An oven door's glass pane floats on four posts. A spring on each post pushes the pane toward the post's end, where a cap must stop it when the door is open.

- Post: its end is 11.8 mm across, with an M5 thread 14 mm deep in the middle.
- Pane: its hole is 22 mm and may sit 1 mm off the post's centre.
- A soft ring, 12 mm inside, 28 mm outside and 1.5 mm thick, lies between glass and cap. The cap must back all of it.
- Load: 59 N from the spring.
- Room: with the door shut at its middle setting, a painted panel stands 6.2 mm beyond the post's end. The hinges can bring it 2.5 mm nearer. Nothing may touch it.
- The cap comes off when the pane is changed.
- It sits in air beside a flange at an estimated 160 °C.
- 1,200 a year.

A plain disc does this, held by one screw. The room in front of the panel decides its form.

- **Countersunk screw.** The disc is 3.2 mm thick, which leaves 3 mm to the panel at the middle setting. The hinges can take up 2.5 mm, which leaves 0.5 mm at the end of their setting; a 4 mm disc would strike the panel in the last 0.3 mm. A button head would add 2.75 mm and strike the panel once the hinges bring it 0.25 mm nearer, so an M5 countersunk head lies flush.
- **3.2 mm thick.** The countersink meets the 5.5 mm hole 2.85 mm down and leaves 0.35 mm of plain hole under it. The 59 N hardly matters at this thickness.
- **28 mm across.** This backs the whole soft ring. It laps the 22 mm glass hole by 3 mm, and by 2 mm on the short side when the hole sits 1 mm off centre, so the pane can't slip over it.
- **Chamfer.** The outer rim is bevelled by 1 mm.

I turn it from 304 bar and passivate it. It then needs no coating, which heat and a hex key would damage.

The part in FreeCAD (millimetres):

```python
"""Pane cap. Holds the pane on its post against the spring"""

import FreeCAD as App
import Part
from FreeCAD import Vector

CLEAR = {3: 3.4, 4: 4.5, 5: 5.5, 6: 6.6, 8: 9}
CAP_T = 3.2  # clears the panel by 0.5 at the hinges' nearest setting
CAP_D = 28


def holes(shape, screws, d, depth):
    """A hole under the head of each screw."""
    for at in screws:
        shape = shape.cut(Part.makeCylinder(d / 2, depth, at - Vector(0, 0, depth)))
    return shape


def countersunk(shape, screws, size, depth):
    """Holes for ISO 10642 screws."""
    shape = holes(shape, screws, CLEAR[size], depth)
    height = 0.62 * size
    for at in screws:
        shape = shape.cut(
            Part.makeCone(size / 2, 1.12 * size, height, at - Vector(0, 0, height))
        )
    return shape


body = Part.makeCylinder(CAP_D / 2, CAP_T - 1)
rim = Part.makeCone(CAP_D / 2, CAP_D / 2 - 1, 1, Vector(0, 0, CAP_T - 1))
part = body.fuse(rim).removeSplitter()
part = countersunk(part, [Vector(0, 0, CAP_T)], 5, CAP_T)

result = part
Part.show(result)
```
